Hollow shaft in the robot's wrist: it brings the bend drive from the forearm to a bevel pinion, with a second 12 mm shaft turning inside. Peak 1.7 N m, up to 4,500 rpm. Measure forward from the rear face of the rear inner bearing.

A splined tube (47 teeth, module 0.5, 25°) engages from 10 to 24; its coned mouth ends at 27. Bearings 25 × 37 × 7 carry the shaft at 116 to 123 and 252 to 259. The inner shaft's bearings, 10 × 19 × 5, sit in its ends at 0 to 5 and 278 to 283, with a 10 × 16 × 4 seal just behind the front one. A 28 mm lip seal runs at 244 to 251, oil ahead of it. The pinion, 24 bore with a 4 × 4 × 10 key centred at 271, fills 259 to 279.4. From 50 to 112 the shaft passes through holes of 27, then 29. 1,200 a year.

Everything is concentric steps, so the shaft is turned from drawn C45 tube, with a 14 mm bore that leaves 1 mm round the inner shaft. Torque is low; the assembly order sets the diameters.

The spline is hobbed at 24.5 mm over its tips. That passes the 27 mm hole with 1.25 mm to spare, and the rear 25 mm bearing slides over it to its seat. From the front come the other bearing and then the pinion on 24 mm. Between the bearings the shaft grows to 30 mm, with 28 mm steps beside both. The front step is the seal's track, induction hardened and ground, since C45 as drawn would wear under the lip.

A circlip groove at 279.4 holds the pinion. The wall is thinnest, 1.5 mm, round the rear inner bearing, where no torque passes, and under the keyseat where the inner seal's bore begins; at 1.7 N m that is acceptable.

The model, in build123d:

```python
"""Hollow shaft of the wrist's bend drive, A5. z runs forward; the brief's datum, the rear face of the rear inner bearing, is at z = 365."""

import math
from bisect import bisect
from collections import namedtuple
from build123d import *

Seat = namedtuple("Seat", "plane d depth stock lead cored at", defaults=(0, 0, 0, [(0, 0)]))  # round face or bore
Recess = namedtuple("Recess", "plane length width radius depth stock at", defaults=(0, [(0, 0)]))  # flat, pocket or keyseat
Tapped = namedtuple("Tapped", "plane at d depth run_out fine", defaults=(4, 0))  # run_out: pitches of pilot hole under the thread; fine: its pitch, if not coarse
Groove = namedtuple("Groove", "plane d width depth")  # ring groove in a face
Track = namedtuple("Track", "plane r width depth half stock", defaults=(0,))  # arc slot, so many degrees to each side of the plane's first direction
Notch = namedtuple("Notch", "plane length depth")  # V groove of 90 degrees along the plane's first direction
Relief = namedtuple("Relief", "plane length radius")  # ball-ended groove along the plane's first direction; the ball's centre runs on the plane
Journal = namedtuple("Journal", "plane d depth cast lead")  # round spigot
Turned = namedtuple("Turned", "outside inside lead grooves reliefs", defaults=([], 0.5, [], []))  # steps (diameter, from, to) along z; reliefs: grooves in the bore
Cycloid = namedtuple("Cycloid", "flange circle body back output ring screw sleeve stem pinion_at")
PITCH = {3: 0.5, 4: 0.7, 5: 0.8, 6: 1, 8: 1.25, 10: 1.5, 12: 1.75, 20: 2.5}
CIRCLIPS = {10: (9.6, 1.1, 1, 1.8, 3.3), 17: (16.2, 1.1, 1, 2.3, 3.8), 24: (22.9, 1.3, 1.2, 3, 4.4), 40: (37.5, 2, 1.75, 4.4, 6)}  # DIN 471: groove, its width; thickness, breadth, lug
PRESS = 0.01
PX = (1, 0, 0)
PZ = (0, 0, 1)


def polar(r, angle):
    return (r * math.cos(math.radians(angle)), r * math.sin(math.radians(angle)))


def corners(length, width):
    return [(i * length / 2, j * width / 2) for i, j in ((1, 1), (-1, 1), (-1, -1), (1, -1))]


def clip_groove(d, z, side):
    """The groove of a circlip that lies against a face at z, above it (1) or below it (-1)."""
    floor, width = CIRCLIPS[d][:2]
    return (floor, *sorted((z, z + side * width)))


FOREARM = 670
ELBOW_GEAR = Cycloid(192, 174, 158, 18, 130, 104, 8, 28, 20, 136)
BEVEL_X = 77.5
PINION_FRONT = 25.65
SPLINE_MODULE, SPLINE_ANGLE, HOB_RUN_OUT = 0.5, 25, 7
SPLINES = {"A4": (77, 403, 413, 0.15), "A5": (47, 375, 392, 0.05), "A6": (17, 340, 354, 0.03)}  # teeth, from, to, play
SPLINE_TIP, SPLINE_BORE, SPLINE_NECK, SPLINE_RELIEF = ({a: SPLINE_MODULE * (s[0] + more) for a, s in SPLINES.items()} for more in (2, -1, -3, 3))
KEY_AT = 17.6
SEALS = {"Pinion seal": (ELBOW_GEAR.stem, 35, 7), "Hub seal": (100, 120, 12), "Neck seal": (28, 38, 7), "Stub seal": (10, 16, 4), "Cartridge seal": (12, 19, 3), "Flange seal": (60, 68, 4)}
A5_STUB_TRACK = (SEALS["Neck seal"][0], 605, 617)
A5_STUB = Turned([(SPLINE_NECK["A5"], 365, SPLINES["A5"][1]), (SPLINE_TIP["A5"], SPLINES["A5"][1], 479), ((SPLINE_TIP["A5"], 25 + PRESS), 479, 480), (25 + PRESS, 480, 488),
                  (28, 488, 491), (30, 491, 605), A5_STUB_TRACK, (25 + PRESS, 617, 624), (24 + PRESS, 624, 648)],
                 [(19 - PRESS, 365, 370), (16, 370, 371), (14, 371, 638.5), (SEALS["Stub seal"][1], 638.5, 643), (19 - PRESS, 643, 648)], 0.3,
                 [clip_groove(24, FOREARM - PINION_FRONT, 1), (SPLINE_NECK["A5"], SPLINES["A5"][2], SPLINES["A5"][2] + HOB_RUN_OUT)])
KEYS = {"3x3x8": (3, 3, 8, 1.8), "4x4x10": (4, 4, 10, 2.5)}  # DIN 6885 A: width, height, length, depth in the shaft
KEYSEATS = {  # key, shaft diameter, z
    "middle_tube": [("4x4x10", 30, -124)], "a5_stub": [("4x4x10", 24, 636)], "a6_stub": [("3x3x8", 10, FOREARM - KEY_AT)],
    "cross_shaft": [("3x3x8", 10, KEY_AT), ("3x3x8", 10, 77)], "a6_input_shaft": [("3x3x8", 10, BEVEL_X + KEY_AT), ("3x3x8", 10, 116)]}


def spun(points, plane=Plane.XY):
    """An outline of (radius, height) points, revolved about the plane's normal."""
    with BuildPart() as part:
        with BuildSketch(Plane.XZ):
            with BuildLine():
                Polyline(*points, close=True)
            make_face()
        revolve(axis=Axis.Z)
    return plane.location * part.part


def dome(points, plane):
    """The same, closed to the axis at both ends."""
    return spun([(0, points[0][1]), *points, (0, points[-1][1])], plane)


def outline(points, plane=Plane.XY, radius=0):
    with BuildSketch(plane) as sketch:
        with BuildLine():
            Polyline(*points, close=True)
        make_face()
        if radius:
            fillet(sketch.vertices(), radius)
    return sketch.sketch


def room_of(cut):
    """The metal that one machined feature takes away."""
    p = cut.plane
    if isinstance(cut, Journal):
        r, far = cut.d / 2, cut.cast / 2 + 2
        return [spun([(r - cut.lead, 0), (r, -cut.lead), (r, -cut.depth), (far, -cut.depth), (far, 0)], p)]
    if isinstance(cut, Groove):
        return [spun([(cut.d / 2 + x, y - cut.depth / 2) for x, y in corners(cut.width, cut.depth)], p)]
    if isinstance(cut, Track):
        with BuildPart() as slot:
            with BuildSketch(p.offset(-cut.depth)):
                SlotArc(Edge.make_three_point_arc(*(polar(cut.r, a) for a in (-cut.half, 0, cut.half))), cut.width)
            extrude(amount=cut.depth + cut.stock, dir=p.z_dir)
        return slot.solids()
    if isinstance(cut, Notch):
        vee = [(0, -cut.depth), (2 * cut.depth, cut.depth), (-2 * cut.depth, cut.depth)]
        return [Solid.extrude(outline(vee, Plane(p.origin - p.x_dir * cut.length / 2, p.y_dir, p.x_dir)).face(), p.x_dir * cut.length)]
    if isinstance(cut, Relief):
        with BuildPart() as groove:
            with BuildSketch():
                SlotCenterToCenter(cut.length, 2 * cut.radius)
                split(bisect_by=Plane.XZ)
            revolve(axis=Axis.X, revolution_arc=180)
        return [p.location * groove.solid()]
    places = [p.shift_origin(p.from_local_coords((*at, 0))) for at in cut.at]
    if isinstance(cut, Recess):
        with BuildPart() as pocket:
            with BuildSketch(*(q.offset(-cut.depth) for q in places)):
                if 2 * cut.radius < cut.width:
                    RectangleRounded(cut.length, cut.width, cut.radius)
                else:
                    SlotOverall(cut.length, cut.width)
            extrude(amount=cut.depth + cut.stock)
        return pocket.solids()
    r = cut.d / 2
    if isinstance(cut, Seat) and cut.lead:
        steps = [(r, -cut.depth), (r, -cut.lead), (r + cut.lead, 0)] + [(r + cut.lead, cut.stock)] * bool(cut.stock)
    elif isinstance(cut, Tapped):
        pitch = cut.fine or PITCH[cut.d]
        pilot = r - pitch / 2
        steps = [(pilot, -cut.depth - cut.run_out * pitch), (pilot, -cut.depth), (r, -cut.depth), (r, 0)]
    else:
        steps = [(r, -getattr(cut, "depth", 0)), (r, getattr(cut, "stock", 0))]
    tool = dome(steps, Plane.XY)
    return [q.location * tool for q in places]


def machine(cuts):
    """Cuts the listed features from the part being built."""
    add([room for cut in cuts.values() for room in room_of(cut)], mode=Mode.SUBTRACT, clean=False)


def contour(steps, lead, side):
    """(radius, z) along turned steps, with a chamfer on each standing corner. side: 1 outside, -1 inside."""
    ends = [[(d / 2, z) for d, z in zip(s[0] if isinstance(s[0], tuple) else (s[0], s[0]), s[1:])] for s in steps]
    points = []
    for k, ((r0, z0), (r1, z1)) in enumerate(ends):
        rise = side * (r0 - ends[k - 1][1][0]) if k else 2 * lead
        fall = side * (r1 - ends[k + 1][0][0]) if k + 1 < len(ends) else 2 * lead
        a, b = (min(lead, step / 2) if step > 0.1 else 0 for step in (rise, fall))
        points += [(r0 - side * a, z0), (r0, z0 + a)] if a else [(r0, z0)]
        points += [(r1, z1 - b), (r1 - side * b, z1)] if b else [(r1, z1)]
    return list(dict.fromkeys(points))


def turned(piece):
    """The solid of revolution of a Turned list."""
    outside, inside = contour(piece.outside, piece.lead, 1), contour(piece.inside, piece.lead, -1)
    for points, grooves in ((outside, piece.grooves), (inside, piece.reliefs)):
        for d, low, high in grooves:
            k = bisect([z for _, z in points], low)
            points[k:k] = [(points[k][0], low), (d / 2, low), (d / 2, high), (points[k][0], high)]
            points[:] = [p for p in points if points.count(p) == 1]  # a groove at a shoulder runs on down its face
    if not inside:
        return dome(outside, Plane.XY)
    if inside[0][1] > outside[0][1]:
        inside = [(0, outside[0][1]), (0, inside[0][1]), (inside[1][0], inside[0][1]), *inside[2:]]
    return spun([*outside, *inside[::-1]])


def keyseats(shaft):
    """A shaft's keyseats; they face +x."""
    return {f"keyseat {k + 1}": Recess(Plane((d / 2, 0, z), PZ, PX), KEYS[key][2], KEYS[key][0], KEYS[key][0] / 2, KEYS[key][3], 1)
            for k, (key, d, z) in enumerate(KEYSEATS[shaft])}


def finished(blank, *cuts):
    """A casting or turned blank with its milled and drilled features."""
    with BuildPart() as part:
        add(blank)
        for listed in cuts:
            machine(listed)
    return part.part


def spline_flanks(axis, hub):
    """Three points of each involute flank, in turn round a shaft's teeth or a hub's hole."""
    teeth, _, _, play = SPLINES[axis]
    pitch, angle = SPLINE_MODULE * teeth / 2, math.radians(SPLINE_ANGLE)
    flank = []
    for rise in (-0.55, 0.3, 1.2) if hub else (-1.25, 0, 1.05):
        r = pitch + rise * SPLINE_MODULE
        roll = math.acos(min(pitch * math.cos(angle) / r, 1))
        flank.append((r, math.degrees((math.pi * SPLINE_MODULE / 2 - play * (not hub)) / 2 / pitch + math.tan(angle) - angle - math.tan(roll) + roll)))
    return [[polar(r, 360 * k / teeth + side * half) for r, half in flank[::-side]] for k in range(teeth) for side in (-1, 1)]


def splined(piece, axis):
    """A turned piece with its spline: in the bore if that has a relief, else outside."""
    hub = bool(piece.reliefs)
    low, high = spline_span(piece) if hub else SPLINES[axis][1:3]
    flanks = spline_flanks(axis, hub)
    with BuildPart() as part:
        add(turned(piece))
        with BuildSketch(Plane.XY.offset(low)):
            if not hub:
                Circle(SPLINE_TIP[axis])
            with BuildLine():
                for before, flank in zip([flanks[-1], *flanks], flanks):
                    Line(before[-1], flank[0])
                    ThreePointArc(*flank)
            make_face(mode=Mode.ADD if hub else Mode.SUBTRACT)
        extrude(amount=high - low, dir=PZ, mode=Mode.SUBTRACT)
    return part.part


def spline_span(piece):
    """From the middle of a hub's relief to its mouth."""
    middle = sum(piece.reliefs[0][1:]) / 2
    mouth = next(step for step in (piece.inside[0], piece.inside[-1]) if isinstance(step[0], tuple))
    return min(middle, mouth[1]), max(middle, mouth[2])


result = finished(splined(A5_STUB, 'A5'), keyseats('a5_stub'))
```
